If a robot's waist overruns at full speed, a sliding block strikes this part, which must use up the energy by being destroyed. One sits at each end of the block's way.

- It stands against a steel wall. A Ø24.9 rod passes through its middle and into the wall.
- Its free end must be 82 mm from the wall.
- The block's flat face strikes it squarely and reaches 18 mm from the rod's axis on its nearest side.
- Energy to take: 2.9 kJ, within 55 mm of travel.
- Force: never above 70 kN on average, to spare the castings behind it, and as even as possible.
- The crushed part must not jam on the rod.
- The pair also keeps the rod from sliding out endwise.
- Damp air with oil mist.
- 800 a year, two to a robot, and spares.

A thin tube that folds up in rings gives a nearly even force, and mild steel folds without cracking. So this is S235, turned from bar and zinc-plated.

The tube is Ø36, the most that the block's face covers, with a 2.5 mm wall over 72 mm. I expect 62 kN over 70% of that length: 62 × 50.4 = 3.1 kJ, against 2.9 asked. The force is an estimate, so a sample of each lot is crushed.

The inside is Ø31, which leaves 3 mm round the rod for folds that turn inward. A foot 10 mm thick with a Ø25 hole centres the tube on the rod and brings the height to 82. The foot has a radial M5 thread through its 5.5 mm of metal. A set screw there grips the rod, and the two tubes, one against each wall, keep it in place.

CAD program (CadQuery, mm):

```python
"""J1 crush tube."""

import cadquery as cq

# A mild steel tube that stops a joint by folding up at an even force. It is held by its foot, at z = 0, and is changed after a crash.
diameter = 36
wall = 2.5
length = 72
foot = 10
hole = 25
height = foot + length
edge = 0.3  # chamfer on this tube's ends

SET_SCREW = (5, 5)  # size, length; one in each tube's foot: the two keep the rod from sliding out of the walls

blank = (
    cq.Workplane("XY")
    .circle(diameter / 2)
    .extrude(height)
    .faces("<Z or >Z")
    .edges()
    .chamfer(edge)
)

tube = (
    blank.faces(">Z")
    .workplane(origin=(0, 0, height))
    .cboreHole(hole, diameter - 2 * wall, length)
)

set_thread = (
    cq.Workplane("XZ", origin=(0, diameter / 2 + 1, foot / 2))
    .circle(SET_SCREW[0] / 2)
    .extrude((diameter - hole) / 2 + 2)
)

result = tube.cut(set_thread)
```
